On each side of a children's support walker, a sloping member braces the top bar to the side rail, and a hand grip is clamped to it wherever the child's arm needs it.
- Its end clamps turn on pivots 727.5 mm apart. Each has a socket for the member, with its floor 24 mm from the pivot.
- All clamps are bought. They fit a 28 mm round outline with four dovetail ribs at 90 degrees, each 10 mm wide at the top and 7.6 at the neck, on a 23 mm core. Their claws hook under a rib.
- The grip must slide along the free length between the end clamps.
- A child presses down with 200 N, 203 mm out from the member's axis.
- Indoor use, touched daily.
- 300 a year.

The clamps fix the outside, so I take the ribbed tube that they are made for, in 6063-T6, and choose only its inside and its length. The bore is 20 mm and the ribs are hollow, which keeps it light.

The grip's load gives at most 200 x 203 = 41 N m. On a section modulus of about 700 mm³ that is some 60 MPa, well under the alloy's yield.

Length is the pivot distance less two socket floors: 727.5 - 48 = 679.5 mm. I saw it to 679, so it never holds the pivots apart.

There are no cross holes. A row of holes would give the grip fixed steps and weaken the tube, while the plain ribs let it clamp anywhere. Sawing and deburring are the only work, and indoors the alloy can stay bare.

The model, in CadQuery:

```python
"""Stay."""

from math import floor, sqrt
import cadquery as cq

TUBE_D, CORE_D, TUBE_BORE = 28, 23, 20
RIB_TOP, RIB_NECK, RIB_WALL, RIB_TIP_R = 10, 7.6, 1.5, 0.4  # four hollow dovetail ribs, for the fittings' claws
TUBE_R = TUBE_D / 2
PIVOT = 45
FORK_SEAT = 24
TRACK_X, RAIL_Z = 232, 302
UPRIGHT_Y = 215
TOP_Z = 1015
STAY_TOP_X, STAY_FOOT_Y = 178, -113
STAY_TOP = cq.Vector(STAY_TOP_X, UPRIGHT_Y - PIVOT, TOP_Z)
STAY_FOOT = cq.Vector(TRACK_X, STAY_FOOT_Y, RAIL_Z + PIVOT)
LENGTH = floor((STAY_TOP - STAY_FOOT).Length) - 2 * FORK_SEAT


def tube_outline():
    """The outside of the modular tube, with a rib on each axis."""
    neck, top = [(sqrt(r**2 - (width / 2) ** 2), width / 2) for r, width in ((CORE_D / 2, RIB_NECK), (TUBE_R, RIB_TOP))]
    core_mid = CORE_D / 2 / sqrt(2)
    points = [(top[0], -top[1]), (TUBE_R, 0), top, neck, (core_mid, core_mid), (neck[1], neck[0])]
    outline = cq.Workplane("XY").moveTo(neck[0], -neck[1])
    for _ in range(4):
        low, tip, high, root, mid, following = points
        outline = outline.lineTo(*low).threePointArc(tip, high).lineTo(*root).threePointArc(mid, following)
        points = [(-y, x) for x, y in points]
    return outline.close()


slot_width = RIB_NECK - 2 * RIB_WALL
hollows = (
    cq.Workplane("XY")
    .rect(TUBE_D, slot_width)
    .extrude(LENGTH)
    .union(cq.Workplane("XY").rect(slot_width, TUBE_D).extrude(LENGTH))
    .intersect(cq.Workplane("XY").circle(TUBE_R - RIB_WALL).extrude(LENGTH))
    .union(cq.Workplane("XY").circle(TUBE_BORE / 2).extrude(LENGTH))
)

result = (
    tube_outline()
    .extrude(LENGTH)
    .edges("|Z")
    .filter(lambda e: sqrt(e.Center().x ** 2 + e.Center().y ** 2) > CORE_D / 2 + 1)
    .fillet(RIB_TIP_R)
    .cut(hollows)
)
```
